An underwater laser scanner looks out through a clear section of its round housing. Please design that section.

It stands between two metal seats on the housing's axis. Each seat has a flat face of 204 mm bore, surrounded by a lip 3 mm high with a 272.3 mm bore. An O-ring in each face presses between 129 and 133 mm from the axis. Four M10 rods on a 190 mm circle run through the inside.

Light passes radially, in a bundle up to 50 mm wide along the axis, sweeping round and, for distant targets, centred between the seats. The scanner's mirrors are hollowed to cancel the lens that a round window makes between water and air. Outside is sea water at 4.0 MPa and inside is dry air. Pressure on the housing's ends also squeezes the window lengthwise. Expect -2 to 40 °C. Twelve a year will be needed.

A full ring lets the light sweep without frames in its way, and outside pressure keeps it in compression, which suits acrylic. Its curve makes it a cylinder lens, so the mirrors' hollows must be cut to suit its bore and outside. I turn it from cast acrylic tube, polish it and then anneal it, as the stresses that cutting leaves would craze it.

The wall is nearly as thick as the rods allow. Their outer edges lie on a 200 mm circle, so a 204 mm bore clears them by 2 mm. The outside is 271.5 mm, 0.4 mm inside the lips all round, and the wall is 33.75 mm. At 4.0 MPa the stress is 18 MPa round the bore and 9 MPa lengthwise. A 16 mm wall would double the first, and acrylic creeps under lasting load.

The ends are plain and bear on the whole seat. There are no grooves or holes in the acrylic to start cracks, and the edges are broken 0.5 mm. At 80 mm long, 74 mm shows between the lips, so a centred 50 mm bundle has 12 mm to spare on each side.

CAD program (CadQuery, mm):

```python
"""Scanner window."""

import cadquery as cq

WINDOW_W = 80
WINDOW_D = 271.5
WINDOW_BORE = 204

r, bore = WINDOW_D / 2, WINDOW_BORE / 2
# a plain ring that bears on its whole ends: at 400 m, 9 MPa along it and 18 round it, both in compression
result = (
    cq.Workplane("XY")
    .circle(r)
    .circle(bore)
    .extrude(WINDOW_W)
    .edges("%CIRCLE")
    .chamfer(0.5)
)
```
